- Needed: 20,000 strips a year, each 1,828 mm long. Fitters may trim them.
- Job: it keeps a sliding glass panel's metal frame from rattling and scraping on the sill's aluminium lip.
- Datum: the lip's upright face.
- Groove in that face: a dovetail 2 mm deep, 2.4 mm wide at the mouth and 4 mm at the root, running the full length. The strip goes in from the face, not from the end.
- The panel's flat face hangs 1.75 mm in front of the lip and slides along it. It needs about 0.5 mm of play.
- The panel's lower edge can stand as high as 3 mm below the groove's middle.
- Load: a light touch in normal use; 55 N when someone pulls the door's handle.
- Soapy water every day.

The strip must squeeze through a 2.4 mm mouth and hold behind it, so it is soft: TPE, extruded in one section and cut to length.

The visible side is a low bulb, 4.5 mm wide and 1.25 mm proud. That leaves the 0.5 mm of play and gives the panel a rounded surface to slide on. Its lower edge lies 2.25 mm below the groove's middle, so the panel's face still covers it at the highest setting.

Behind the bulb is an arrowhead. Its nose is 1.6 mm wide and finds the mouth easily. Its barbs are 3.1 mm across, so they fold in as the strip is rolled down and spring open behind the mouth. They sit 0.7 mm deep, where the groove is just under 3 mm wide, so they stay lightly pressed. The nose ends 0.1 mm short of the groove's root, so the bulb can seat on the lip.

The part in OpenSCAD (millimetres):

```openscad
// Silencer, placed as in the sill: the lip's upright face is at y = -17.25, the groove's middle at z = 26.5, and the bulb points to +y.

$fn = 96;

OPENING = 1830;
CUT_LENGTH = OPENING - 1.6;  // the strip is cut 1/16 in shorter than the door's opening
TRACK_W = 41.5;
LIP_T = 3.5;
GROOVE_Z = 26.5;
GROOVE_DEPTH = 2;
GROOVE_MOUTH = 2.4;
SILENCER_PROUD = 1.25;
// the silencer is rolled into its groove from the face
BARB_W = 3.1;
BARB_DEPTH = 0.7;
NOSE_W = 1.6;
BULB_W = 4.5;

// A bulb on the lip's face, with an arrowhead that springs open behind the groove's mouth.
module silencer_section() {
    nose = 0.1 - GROOVE_DEPTH;
    steps = $fn / 2;
    bulb = [
        for (i = [0 : steps])
            let (a = -90 + 180 * i / steps)
            [SILENCER_PROUD * cos(a), BULB_W / 2 * sin(a)]
    ];
    polygon(concat(bulb, [
        [0, GROOVE_MOUTH / 2], [-BARB_DEPTH, BARB_W / 2], [nose, NOSE_W / 2],
        [nose, -NOSE_W / 2], [-BARB_DEPTH, -BARB_W / 2], [0, -GROOVE_MOUTH / 2]
    ]));
}

module silencer() {
    translate([0, LIP_T - TRACK_W / 2, GROOVE_Z])
        rotate([90, 0, 90])
            linear_extrude(height = CUT_LENGTH, center = true)
                silencer_section();
}

silencer();
```
